A flexing lead enters a hollow aluminium arm and ends at a small plug. This part must hold the lead's sheath ahead of the plug, so that neither a tug nor years of bending reaches the contacts. The lead is 2.4 mm thick and lies in a slot 2.5 mm wide and 2 mm deep, which crosses the middle of a flat bed, 6 mm along the lead and 14 mm across it. The metal beside the slot is solid and can be tapped 3.6 mm deep. A closing plate lies 3 mm above the bed. A technician must be able to release the lead with a hand tool. The device works indoors, and 300 are needed a year.

The slot is 0.4 mm shallower than the lead, so a flat bar screwed down on the bed squeezes the sheath by that much and no more. The grip doesn't depend on how hard the screws are turned.

The bar is 6 x 14 mm, the size of the bed, in 2 mm 5052-H32 sheet with 1.5 mm corners. It is laser-cut, then drilled and countersunk in a jig. It leaves 1 mm under the closing plate, so the screw heads must be flush.

Two M2 countersunk screws sit 4 mm each side of the lead. That leaves 1.75 mm of metal between slot and thread in the bed, and nearly 0.8 mm between the countersink and the bar's end.

The model, in CadQuery:

```python
"""Lead clamp. A bar that squeezes the flexing lead's sheath into its slot, between the arm's window and the plug.

Drawn upside down: the countersunk face, toward the closing plate, is at z = 0, and the face that lies on the bed is at z = 2.
"""

import cadquery as cq

CLAMP_SIZE = (6, 14)
CLAMP_CORNER = 1.5
CLAMP_THICK = 2
CLAMP_SCREW = 4
SINK = 2.24  # ISO 10642 head over thread diameter


def clamp_screws():
    return [(0, side * CLAMP_SCREW) for side in (-1, 1)]


clamp = (
    cq.Workplane("XY")
    .rect(*CLAMP_SIZE)
    .extrude(CLAMP_THICK)
    .edges("|Z")
    .fillet(CLAMP_CORNER)
    .faces("<Z")
    .workplane(origin=(0, 0, 0))
    .pushPoints(clamp_screws())
    .cskHole(2.2, 2 * SINK, 90)
)

result = clamp
```
